Three of these jaws, 120° apart, slide 13 mm outward in a greased gripper body and carry the user's fingers; 3,000 are needed a year. With the jaw closed, and measured from the gripper's axis and the body's underside, the guide is a T-slot 30 mm wide from height 39 to 52 with a 16.3 mm neck above, a fixed plate covers the centre to radius 20.2 at height 60, and a hook lowered from above drives the jaw by a head 15.5 mm wide and 4.94 mm thick on a web 5 mm wide and 6.06 mm long, its outer face 42° from upright and meeting the axis at height 67. Fingers take two M6 screws at radii 33.5 and 57.5, with a 9 x 4 mm cross key and a 6 mm dowel midway; a 14.4 x 3 mm sensor tag reaches 17 mm in under the tip, and the jaw takes 2,300 N upward, or 1,333 N radially 64 mm above its finger face.

Sliding under a tipping load calls for a hard skin on a tough core: 16MnCr5, milled from bar, case hardened, then ground on its guide and wedge faces.

The foot is 29.92 mm wide, for 0.08 mm of play in the guide, of which 0.05 mm is left once the body is hard anodised; the 16 mm neck runs clear. Reliefs at the neck's root let the grinding wheel run out. The inner end is mitred at 60° to clear the other two jaws.

The sloping slot gives the head 0.06 mm of play. Lips 5.5 mm thick hold it, and grow from the wide foot. Their upper ends fall away as ramps, so the descending hook draws the jaw inward. The top begins at radius 7 and reaches 20 when open, where the middle of its edge is still under the plate.

The finger face lies at height 57, with the cross slot taking thrust off the screws. A 15 x 4 mm notch under the tip takes the tag, clamped by an M3 set screw from each side.

The part in CadQuery (millimetres):

```python
"""Base jaw."""

import cadquery as cq
from math import cos, radians, sin, tan

EDGE = 0.3  # broken edges
LEAD = 0.5  # lead-in chamfers
ROOT = 0.8  # radius in the loaded corners of hardened pieces
POINT = 140  # drill point angle
CORE = {3: 2.5, 4: 3.3, 5: 4.2, 6: 5.0, 8: 6.8}
BODY_D, BODY_H = 125, 60
SLOT_Z = 39
SLOT_W = 30
SLOT_H = 13
REAM_UNDER = 0.2
GUIDE_PLAY = 0.08  # 0.05 is left once the gripper body is hard anodised
NECK_W, FOOT_CHAMFER = 16, 1
RELIEF_D, RELIEF_DEPTH, RELIEF_R = 1.5, 0.4, 12  # for the grinding wheel at the neck's root; it ends short of the lips
TIP_R, STEP_R, JAW_TOP_Z, PAD_Z = 65.5, 25.5, 59.8, 57
NOSE_R, MITRE_R = 3, 0.6  # inner end, mitred to clear its neighbours
HEEL_LEAD = 1  # length of the lead-in where the mitres meet the flanks
BROW_R = 7  # the top ends here; with the jaw open, only the middle of this edge is still under the fixed plate
RAMP_Z, RAMP_TOP_Z, RAMP_LEAD = 52.4, 54.3, 15  # here the lips fall away by 15 degrees, as entry ramps that bear no grip
GREASE_BALL_D, GREASE_DEPTH = 6, 0.5  # grease pockets in the sliding faces
GREASE_R, GREASE_PITCH, GREASE_COUNT, GREASE_SPAN = 30, 12, 3, 23  # in sole and ledges, less than a stroke apart
KEY_R, KEY_W, KEY_DEPTH = 45.5, 9, 4  # cross slot that takes the finger's thrust
FINGER_PITCH, FINGER_TAP = 24, (6, 9, 11)  # two M6 for the finger
DOWEL_D = 6
DOWEL_HOLE_D = 5.99
DOWEL_GROUND, DOWEL_FLOOR, VENT_D = 6.3, 6.85, 2.5  # the crown stops on the rim of a vent in the hole's flat floor
NOTCH_W, NOTCH_H, NOTCH_L, NOTCH_CORNER = 15, 4, 27, 3.5  # for a trip dog
GRUB_R = 62.7
GRUB_Z = 41.4
GRUB_M = 3
WEDGE_ANGLE = 42  # from upright; it doesn't lock itself, so the air holds the grip
APEX_Z = 67  # where the three pushing faces would meet
HOOK_T = 5
LIP_T = 5.5
HOOK_W, WEB_W = 15.5, 5  # the heads pass through the neck slots and pull on lips that grow from the jaw's wide foot
HOOK_SIDE_PLAY = 2 * ROOT  # clears the root radii
BODY_R = BODY_D / 2
FOOT_W, FOOT_Z, FOOT_TOP_Z = SLOT_W - GUIDE_PLAY, SLOT_Z + GUIDE_PLAY / 2, SLOT_Z + SLOT_H - GUIDE_PLAY / 2
RELIEF_Y, RELIEF_Z = (v + RELIEF_D / 2 - RELIEF_DEPTH for v in (NECK_W / 2, FOOT_TOP_Z))
GREASE_RISE = GREASE_BALL_D / 2 - GREASE_DEPTH
BOTTOM, CORNER = (True, True, False), (False, True, False)


def tip(d):
    """Height of a drill's point."""
    return d / 2 / tan(radians(POINT / 2))


def turned(profile):
    """A solid of revolution about Z from (radius, height) corners."""
    return cq.Workplane("XZ").polyline(profile).close().revolve(360, (0, 0, 0), (0, 1, 0))


def stepped(d, depth, core, core_depth):
    """A blind hole that is opened to d over part of its depth, with a chamfered mouth."""
    return turned([(0, 0), (d / 2 + EDGE, 0), (d / 2, -EDGE), (d / 2, -depth), (core / 2, -depth), (core / 2, -core_depth), (0, -core_depth - tip(core))])


def tapped(m, depth, core_depth):
    return stepped(m, depth, CORE[m], core_depth)


def ball_milled(d, length):
    """What a ball mill sweeps along X."""
    r = d / 2
    return (
        cq.Workplane()
        .moveTo(-r, 0)
        .threePointArc((-r * cos(radians(45)), r * sin(radians(45))), (0, r))
        .lineTo(length, r)
        .lineTo(length, 0)
        .close()
        .revolve(360, (0, 0, 0), (1, 0, 0))
    )


def both_sides(half):
    """A symmetric outline from its right half."""
    return [*half, *((-x, y) for x, y in reversed(half))]


def jaw_outline():
    """The jaw from above, anticlockwise; it slides along X."""
    mitre = tan(radians(60))
    heel = MITRE_R + (FOOT_W / 2 - LEAD) / mitre
    half = [(NOSE_R, -(NOSE_R - MITRE_R) * mitre), (heel, LEAD - FOOT_W / 2), (heel + HEEL_LEAD, -FOOT_W / 2), (TIP_R, -FOOT_W / 2)]
    return [*half, *((x, -y) for x, y in reversed(half))]


# T-section with a mitred inner end
jaw = (
    cq.Workplane("YZ")
    .polyline(both_sides([(FOOT_W / 2, FOOT_Z), (FOOT_W / 2, FOOT_TOP_Z - FOOT_CHAMFER), (FOOT_W / 2 - FOOT_CHAMFER, FOOT_TOP_Z),
                          (NECK_W / 2, FOOT_TOP_Z), (NECK_W / 2, JAW_TOP_Z)]))
    .close()
    .extrude(TIP_R)
    .intersect(cq.Workplane().polyline(jaw_outline()).close().extrude(BODY_H))
)

# grinding reliefs, and grease pockets in the ledges and the sole
for y in (RELIEF_Y, -RELIEF_Y):
    jaw = jaw.cut(ball_milled(RELIEF_D, TIP_R).translate((RELIEF_R, y, RELIEF_Z)))
for z in (FOOT_TOP_Z + GREASE_RISE, FOOT_Z - GREASE_RISE):
    jaw = jaw.cut(
        cq.Workplane(origin=(GREASE_R, 0, z))
        .rarray(GREASE_PITCH, GREASE_SPAN, GREASE_COUNT, 2)
        .sphere(GREASE_BALL_D / 2)
    )

# finger face with its cross slot, threads and vented dowel hole
key_floor = cq.Workplane(origin=(KEY_R, 0, PAD_Z - KEY_DEPTH))
jaw = (
    jaw.cut(cq.Workplane(origin=(STEP_R, 0, PAD_Z)).box(TIP_R, SLOT_W, SLOT_H, centered=CORNER))
    .cut(key_floor.box(KEY_W, SLOT_W, SLOT_H, centered=BOTTOM))
    .copyWorkplane(key_floor)
    .cskHole(DOWEL_HOLE_D, DOWEL_D + 2 * EDGE, 90, DOWEL_GROUND)
    .copyWorkplane(key_floor)
    .hole(DOWEL_D - REAM_UNDER, DOWEL_FLOOR)
    .copyWorkplane(key_floor)
    .hole(VENT_D)
)
for x in (KEY_R - FINGER_PITCH / 2, KEY_R + FINGER_PITCH / 2):
    jaw = jaw.cut(tapped(*FINGER_TAP).translate((x, 0, PAD_Z)))

# sloping T-slot for the wedge hook
hook_slot = (
    cq.Workplane(origin=(-HOOK_T, 0, -BODY_R))
    .box(HOOK_T, HOOK_W + HOOK_SIDE_PLAY, BODY_R, centered=CORNER)
    .edges("|Z")
    .fillet(ROOT)
    .union(
        cq.Workplane(origin=(-HOOK_T - LIP_T, 0, -BODY_R))
        .box(HOOK_T + LIP_T, WEB_W + HOOK_SIDE_PLAY, BODY_R, centered=CORNER)
    )
    .union(
        cq.Workplane(origin=(-HOOK_T - LIP_T - SLOT_H, 0, -BODY_R))
        .box(SLOT_H, SLOT_W, BODY_R, centered=CORNER)
    )
)
jaw = jaw.cut(hook_slot.rotate((0, 0, 0), (0, 1, 0), -WEDGE_ANGLE).translate((0, 0, APEX_Z)))

# its mouth: the top is set back, so that the hook's head comes straight down onto the ramps
jaw = jaw.cut(cq.Workplane(origin=(0, 0, RAMP_TOP_Z)).box(2 * BROW_R, SLOT_W, SLOT_H, centered=BOTTOM))
ramp_r = (APEX_Z - RAMP_Z) * tan(radians(WEDGE_ANGLE)) - HOOK_T / cos(radians(WEDGE_ANGLE))
jaw = jaw.cut(
    cq.Workplane()
    .box(HOOK_T / 2, SLOT_W, SLOT_H, centered=CORNER)
    .rotate((0, 0, 0), (0, 1, 0), -WEDGE_ANGLE - RAMP_LEAD)
    .translate((ramp_r, 0, RAMP_Z))
)

# notch for a trip dog, with a set screw's thread from each side
jaw = jaw.cut(
    cq.Workplane(origin=(TIP_R, 0, SLOT_Z))
    .box(2 * NOTCH_L, NOTCH_W, NOTCH_H, centered=BOTTOM)
    .edges("|Z")
    .fillet(NOTCH_CORNER)
)
for side in (1, -1):
    flank = cq.Plane(origin=(GRUB_R, side * FOOT_W / 2, GRUB_Z), xDir=(1, 0, 0), normal=(0, side, 0))
    jaw = jaw.copyWorkplane(cq.Workplane(flank)).cskHole(GRUB_M, GRUB_M + 2 * EDGE, 90, FOOT_W / 2)

result = jaw
```
